The body holds an air clamp's cylinder and one half (y < 0) of the head that locks its arm. Datum: arm pivot; x rearward, z up; mm.
- Jig faces: x -2.5 and 31.5, z -9 to -34; M6 at y -10, z -14/-29, 7 deep.
- Pivot pin 7x30, centred; 12 mm collar seated at y -8.6.
- Arm and links, 12 wide, swing about y 0.
- 11 mm roller with retainer, y -5.9 to -13, runs z -22.6 to 16.3 at x 14.5 on a rail 1.6x7.8x43.
- Cover ears: radius 29.6, 14.2 wide.
- Second head half above z -34: M4 at x 2.5/26.8, z -21.5; 4 mm dowel at x 26.8, z -28.
- Piston 20, axis x 14.5; rod bush 18x10, top z -35.5.
- Rod 8, its end 6 wide, sinks to z -31.1. Hand release: a 3 mm screwdriver from the rear levers the rod end down by its notch, z 10.8 when locked.
- Cap at z -108: M3 on 32x27.
- M5 fitting at the rear and plug at the front, z -43; side switches 6.5 and 4 mm.
- Pin load 3.3 kN forward, roller 3.1 kN rearward; 6 bar.
- Width under 40. 1,200 yearly.

The pivot lies so near the front that only 2 mm of wall remains before the 7 mm pin. It is estimated at 375 MPa under full load, so the body is 7075-T6, milled from bar and anodised. The split face, the pivot seat and the dowel hole are its datums, and everything else is set from them.

Above z -34 the far half is cut away. The toggle's parts can then be laid in from the side, and the pivot seat can be blind. The roller groove ends in a round of 5.6 mm radius that cradles and stops the roller. A bay behind it takes the steel rail, because a line contact would dent aluminium. The rear M6 holes have flat floors, which leave 1.3 mm behind the rail; a drill point would thin that.

The bore steps from 20 to 18 mm for the rod bush, then to a 10.4 mm way for the rod. Two T-slots and two round slots in the sides take the switches.

The part in CadQuery (millimetres):

```python
"""Body."""

from math import cos, degrees, radians, sin, sqrt, tan
import cadquery as cq

WIDTH, DEPTH, BODY_H = 35, 40, 138.5
NOSE_X, TOP_Z = -5.5, 30.5  # front face and top of the head
REAR_X = NOSE_X + DEPTH  # also the radius of the head's back
AXIS_X = NOSE_X + DEPTH / 2  # cylinder axis
FOOT_Z = TOP_Z - BODY_H
BROW_R, EDGE = 7, 1  # front of the head, chamfer of the long edges
RECESS_TOP, RECESS_H, RECESS_DEEP = -9, 25, 3
RECESS_Z = RECESS_TOP - RECESS_H / 2
CROSS_W, CROSS_DEEP = 7, 0.2  # shallow crossed grooves between the front mounting holes
STEP_Z = RECESS_TOP - RECESS_H
SEAM = 0.3  # chamfer on the edges of fork, recess and T-slots
MOUNT_Y, MOUNT_PITCH, MOUNT_DROP, MOUNT_DEEP = 10, 15, 5, 7  # M6 on 20 x 15
MOUNT_ROWS = (RECESS_TOP - MOUNT_DROP, RECESS_TOP - MOUNT_DROP - MOUNT_PITCH)
REAR_POINT = 180  # the rear mounting holes have flat floors, which leave a wall behind the rails
PORT_Z = -43  # M5 ports: the front one is plugged
PORT_DEEP, AIRWAY_D = 5.5, 3  # it runs through to the rear one, which takes the fitting
SLOT_PITCH, SLOT_END, SLOT_DEEP = 18, -41.5, 4.5  # sensor slots
SLOT_XS = (AXIS_X - SLOT_PITCH / 2, AXIS_X + SLOT_PITCH / 2)
T_MOUTH, T_WIDE, T_LIP, T_CORNER = 5.3, 6.5, 1.5, 1.7  # T-slot for 6.5 mm cylinder switches
C_D, C_MOUTH, C_SUNK = 4.2, 3, 2.5  # round slot for 4 mm cylinder switches; drilled from both ends, so it runs out at the step
CRANK_Z = 16
OVER_CENTRE = 0.3  # the roller pin passes the crank pin by this much, 0.2 to 0.4 with all tolerances
PIN_TIGHT = 0.015
PIVOT_D, PIVOT_PIN_L = 7, 30  # it stands still in the head, with 2 mm of wall before it: 375 MPa there when holding 100 Nm
ROLLER_D = 11
LOCK_Z = CRANK_Z + OVER_CENTRE
FORK_W, SILL_Z, LEDGE_Z, HOOD_R = 12.4, -6, 12, 30.4  # slot, its front sill, its rear ledge and the inside of its rear wall
RAMP_X, RAMP_ANGLE = -3, 37  # floor that clears the open arm
WELL_X, WELL_REAR, WELL_Z, WELL_R = 8, 22.9, -33.5, 3.5  # well for the rod end
RELEASE_Z, RELEASE_H, RELEASE_W = 5.5, 6.5, 4  # hand release: through this rear window a 3 mm screwdriver levers the rod end down by its notch
TRACK_Y, TRACK_PLAY = 13.4, 0.1  # roller groove: its round end cradles and stops the roller
RAIL_T = 1.6
RAIL_L = 43
RAIL_SUNK = 0.7
RAIL_GLUE = 0.05
RAIL_PAST = 1.2  # the rail runs on past the locked roller; its bay leaves a wall of 0.8 to the cover's groove
TRACK_R, TRACK_Z = ROLLER_D / 2 + TRACK_PLAY, LOCK_Z - TRACK_PLAY
RAIL_X, RAIL_Z, RAIL_SLOT_W = AXIS_X + ROLLER_D / 2, LOCK_Z + RAIL_PAST - RAIL_L / 2, RAIL_T + RAIL_GLUE
WINDOW_D, WINDOW_Y = 13, 8.6  # seat of the thrust collar; it breaks through the front face
TIE_XS = (2.5, 26.8)
TIE_DEEP = 8.5
TIES = [(x, RECESS_Z) for x in TIE_XS]
SEAT_PLAY = 0.02
SEAT_PILOT = 6.8
DOWEL_D = 4
DOWEL_DEEP = 4.4
DOWEL_PILOT = 3.8
DOWEL_X, DOWEL_Z = TIE_XS[1], RECESS_Z - 6.5  # the pivot pin locates the cheek, and the dowel clocks it
COVER_T = 1.21
COVER_R = 29.6
EAR_FROM = 10
EAR_TO = 36
GROOVE_W, GROOVE_Y = 1.6, 7.35
COVER_RANGE = (-2, 64)  # more than the arm moves it, so that it is never pinched at an end
COVER_LEAN = 8.5  # arm closed: the hem's free edge lies against the step on the hub
EAR_NEST = degrees(sqrt(GROOVE_W**2 - COVER_T**2) / 2 / COVER_R)  # an ear reaches so far into the groove's round end
GROOVE_FROM = 90 - COVER_LEAN - EAR_FROM - COVER_RANGE[0] - EAR_NEST
GROOVE_TO = 90 - COVER_LEAN - EAR_TO - COVER_RANGE[1] + EAR_NEST
GROOVE_LEAD_TO = 90 - COVER_LEAN - EAR_TO + 2 * EAR_NEST  # the groove is chamfered where the ears go in
BORE_D, BORE_L, BORE_LEAD = 20, 62.5, 1.2  # length and lead-in
GLAND_D = 18
GLAND_L = 10
ROD_D = 8
ROD_WAY_D = 10.4
CAP_SCREW_X = 16
CAP_SCREW_Y = 13.5
CAP_SCREW_DEEP = 8
THREADS = {3: (0.5, 2.5), 4: (0.7, 3.3), 5: (0.8, 4.2), 6: (1, 5)}
POINT, LEAD, BREAK, CHIP_ROOM = 140, 0.3, 0.2, 0.6  # drill point, lead-in chamfer, broken edge, pilot hole under a reamer


def side(y=0):
    """The plane of the side outlines, at y."""
    return cq.Workplane("XZ", origin=(0, y, 0))


def placed(tool, into, *points):
    """Copies of a hole's solid that start at these points and run along into."""
    planes = [cq.Plane(origin=p, normal=-cq.Vector(into)) for p in points]
    return cq.Workplane("XY").newObject([tool.val().moved(cq.Location(plane)) for plane in planes])


def tap_drill_depth(size, deep):
    return deep + 1.6 * THREADS[size][0]


def turned(points):
    """The solid that a half section of (radius, z) points sweeps about z."""
    return cq.Workplane("XZ").polyline(points).close().revolve(360, (0, 0, 0), (0, 1, 0))


def drilled(d, deep):
    """A blind hole below z = 0, with its drill point."""
    return turned([(0, 0), (d / 2, 0), (d / 2, -deep), (0, -deep - d / 2 / tan(radians(POINT / 2)))])


def reamed(d, deep, pilot, point=POINT):
    """A blind reamed hole below z = 0, with the end of its pilot hole."""
    end = deep + CHIP_ROOM
    return turned([(0, 0), (d / 2 + LEAD, 0), (d / 2, -LEAD), (d / 2, -deep), (pilot / 2, -deep), (pilot / 2, -end), (0, -end - pilot / 2 * tan(radians(90 - point / 2)))])


def pivot_seat():
    """Below the collar's seat, with a flat floor."""
    return reamed(PIVOT_D + SEAT_PLAY, PIVOT_PIN_L / 2 - WINDOW_Y - CHIP_ROOM, SEAT_PILOT, point=180)


def tapped(size, deep, point=POINT):
    """A blind thread below z = 0, with its countersink and the end of its tap drill."""
    r, core, end = size / 2, THREADS[size][1] / 2, tap_drill_depth(size, deep)
    return turned([(0, 0), (r + BREAK, 0), (r, -BREAK), (r, -deep), (core, -deep), (core, -end), (0, -end - core * tan(radians(90 - point / 2)))])


def fork():
    """The room for the toggle: open to the front and top, with a well."""
    out = 10
    ramp_end = (WELL_X, SILL_Z - (WELL_X - RAMP_X) * tan(radians(RAMP_ANGLE)))
    hood_low, hood_high = (WELL_REAR, -sqrt(HOOD_R**2 - WELL_REAR**2)), (sqrt(HOOD_R**2 - LEDGE_Z**2), LEDGE_Z)
    return (
        side()
        .polyline([hood_high, (REAR_X + out, LEDGE_Z), (REAR_X + out, TOP_Z + out), (NOSE_X - out, TOP_Z + out), (NOSE_X - out, SILL_Z),
                   (RAMP_X, SILL_Z), ramp_end, (WELL_X, WELL_Z), (WELL_REAR, WELL_Z), hood_low])
        .radiusArc(hood_high, -HOOD_R)
        .close()
        .extrude(FORK_W / 2, both=True)
        .edges("|Y").edges("<Z")
        .fillet(WELL_R)
    )


def cover_groove_outline(plane, end=GROOVE_TO, width=GROOVE_W):
    """A slot with round ends, along an arc about the pivot."""
    a, b, r = radians(end), radians(GROOVE_FROM), width / 2

    def point(angle, out, past=0.0):
        return (
            (COVER_R + out) * cos(angle) - past * sin(angle),
            (COVER_R + out) * sin(angle) + past * cos(angle),
        )

    return (
        plane.moveTo(*point(a, r))
        .threePointArc(point((a + b) / 2, r), point(b, r))
        .threePointArc(point(b, 0, r), point(b, -r))
        .threePointArc(point((a + b) / 2, -r), point(a, -r))
        .threePointArc(point(a, 0, -r), point(a, r))
        .close()
    )


crown = (sqrt(REAR_X**2 - TOP_Z**2), TOP_Z)
body = (
    side()
    .moveTo(NOSE_X, TOP_Z - BROW_R)
    .lineTo(NOSE_X, FOOT_Z)
    .lineTo(REAR_X, FOOT_Z)
    .lineTo(REAR_X, 0)
    .radiusArc(crown, -REAR_X)
    .lineTo(NOSE_X + BROW_R, TOP_Z)
    .radiusArc((NOSE_X, TOP_Z - BROW_R), -BROW_R)
    .close()
    .extrude(WIDTH / 2, both=True)
)
body = body.faces("|Y").edges().filter(lambda e: e.Center().z > FOOT_Z + 1).chamfer(EDGE)

# recesses and mounting holes
body = body.cut(
    side().pushPoints([(NOSE_X, RECESS_Z), (REAR_X, RECESS_Z)]).rect(2 * RECESS_DEEP, RECESS_H).extrude(WIDTH / 2, both=True)
)
body = body.edges("|Z").filter(lambda e: abs(e.Center().x - NOSE_X - RECESS_DEEP) < 0.01).chamfer(SEAM)
body = body.cut(
    side().pushPoints([(NOSE_X, RECESS_TOP), (NOSE_X, STEP_Z)]).polygon(4, 2 * SEAM).extrude(WIDTH / 2, both=True)
)
recess_floor = cq.Workplane("XY", origin=(NOSE_X + RECESS_DEEP, 0, RECESS_Z))
body = body.cut(recess_floor.box(2 * CROSS_DEEP, WIDTH, CROSS_W))
body = body.cut(recess_floor.box(2 * CROSS_DEEP, CROSS_W, RECESS_H))
for x, way, point in ((NOSE_X + RECESS_DEEP, 1, POINT), (REAR_X - RECESS_DEEP, -1, REAR_POINT)):
    places = [(x, y, z) for y in (-MOUNT_Y, MOUNT_Y) for z in MOUNT_ROWS]
    body = body.cut(placed(tapped(6, MOUNT_DEEP, point), (way, 0, 0), *places))

# fork and collar seat
body = body.cut(fork())
body = body.cut(side().circle(WINDOW_D / 2).extrude(WINDOW_Y, both=True))
body = body.edges().filter(
    lambda e: abs(abs(e.Center().y) - FORK_W / 2) < 0.01 and e.Center().z > WINDOW_D / 2 and e.Center().x < AXIS_X
).chamfer(SEAM)

# roller groove
low = RAIL_Z - RAIL_L / 2
body = body.cut(
    side()
    .pushPoints([(AXIS_X, (TRACK_Z + low) / 2)])
    .slot2D(TRACK_Z - low + 2 * TRACK_R, 2 * TRACK_R, 90)
    .extrude(TRACK_Y, both=True)
)
# the rail bay opens the roller groove toward the rail
bay_w = RAIL_X + RAIL_T - AXIS_X
body = body.cut(
    cq.Workplane("XY", origin=(AXIS_X + bay_w / 2, 0, RAIL_Z))
    .box(bay_w, 2 * TRACK_Y, RAIL_L + RAIL_SLOT_W)
    .edges("|Y")
    .fillet(RAIL_SLOT_W / 2)
)
body = body.cut(
    side()
    .pushPoints([(RAIL_X + RAIL_T - RAIL_SLOT_W / 2, RAIL_Z)])
    .slot2D(RAIL_L + RAIL_SLOT_W, RAIL_SLOT_W, 90)
    .extrude(TRACK_Y + RAIL_SUNK, both=True)
)
body = body.cut(cover_groove_outline(side()).extrude(GROOVE_Y, both=True))

# lead-ins for the roller and the cover's ear
body = body.cut(
    cq.Workplane("XZ", origin=(AXIS_X, -FORK_W / 2, TRACK_Z)).circle(TRACK_R + LEAD).extrude(2 * LEAD, taper=45)
)
body = body.cut(
    cover_groove_outline(side(-FORK_W / 2), GROOVE_LEAD_TO, GROOVE_W + 2 * LEAD).extrude(2 * LEAD, taper=45)
)
body = body.cut(
    cq.Workplane("XY", origin=(REAR_X, 0, RELEASE_Z)).box(2 * (REAR_X - WELL_REAR), RELEASE_W, RELEASE_H)
)

# room for the cheek
body = body.cut(
    cq.Workplane("XY", origin=(AXIS_X, 0, STEP_Z)).box(2 * DEPTH, WIDTH, BODY_H, centered=(True, False, False))
)

cone = (BORE_D - GLAND_D) / 2 / tan(radians(POINT / 2))
bore = [(0, 0), (BORE_D / 2 + BORE_LEAD * tan(radians(30)), 0), (BORE_D / 2, BORE_LEAD), (BORE_D / 2, BORE_L), (GLAND_D / 2, BORE_L + cone),
        (GLAND_D / 2, BORE_L + GLAND_L), (ROD_WAY_D / 2, BORE_L + GLAND_L), (ROD_WAY_D / 2, WELL_Z + WELL_R - FOOT_Z), (0, WELL_Z + WELL_R - FOOT_Z)]
body = body.cut(turned(bore).translate((AXIS_X, 0, FOOT_Z)))
for x, way in ((NOSE_X, 1), (REAR_X, -1)):
    body = body.cut(placed(tapped(5, PORT_DEEP), (way, 0, 0), (x, 0, PORT_Z)))
    body = body.cut(placed(drilled(AIRWAY_D, DEPTH / 2 - ROD_D / 2), (way, 0, 0), (x, 0, PORT_Z)))
cap_screws = [(AXIS_X + i * CAP_SCREW_X, j * CAP_SCREW_Y, FOOT_Z) for i in (-1, 1) for j in (-1, 1)]
body = body.cut(placed(tapped(3, CAP_SCREW_DEEP), (0, 0, 1), *cap_screws))
body = body.cut(placed(tapped(4, TIE_DEEP), (0, -1, 0), *[(x, 0, z) for x, z in TIES]))
body = body.cut(placed(pivot_seat(), (0, -1, 0), (0, -WINDOW_Y, 0)))
body = body.cut(placed(reamed(DOWEL_D - PIN_TIGHT, DOWEL_DEEP, DOWEL_PILOT), (0, -1, 0), (DOWEL_X, 0, DOWEL_Z)))

# T-slots in the near side
length = SLOT_END - FOOT_Z + 10  # the mouth runs out through the foot
body = body.cut(
    side(-WIDTH / 2)
    .pushPoints([(x, SLOT_END - length / 2) for x in SLOT_XS])
    .rect(T_MOUTH, length)
    .extrude(-SLOT_DEEP)
    .edges("|Y")
    .fillet(T_CORNER)
)
body = body.edges(
    cq.selectors.BoxSelector(
        (SLOT_XS[0] - T_MOUTH, -WIDTH / 2 - 0.01, FOOT_Z + 1),
        (SLOT_XS[1] + T_MOUTH, -WIDTH / 2 + 0.01, SLOT_END + 0.01),
    )
).chamfer(SEAM)
body = body.cut(
    side(T_LIP - WIDTH / 2)
    .pushPoints([(x, FOOT_Z) for x in SLOT_XS])
    .slot2D(2 * (SLOT_END - T_MOUTH / 2 - FOOT_Z) + T_WIDE, T_WIDE, 90)
    .extrude(T_LIP - SLOT_DEEP)
)

# round slots in the far side
foot = cq.Workplane("XY", origin=(0, 0, FOOT_Z))
body = body.cut(
    foot.pushPoints([(x, WIDTH / 2 - C_SUNK) for x in SLOT_XS]).circle(C_D / 2).extrude(STEP_Z - FOOT_Z)
)
foot = cq.Workplane("XY", origin=(0, 0, FOOT_Z))
body = body.cut(
    foot.pushPoints([(x, WIDTH / 2 - C_SUNK / 2) for x in SLOT_XS]).rect(C_MOUTH, C_SUNK).extrude(STEP_Z - FOOT_Z)
)

result = body
```
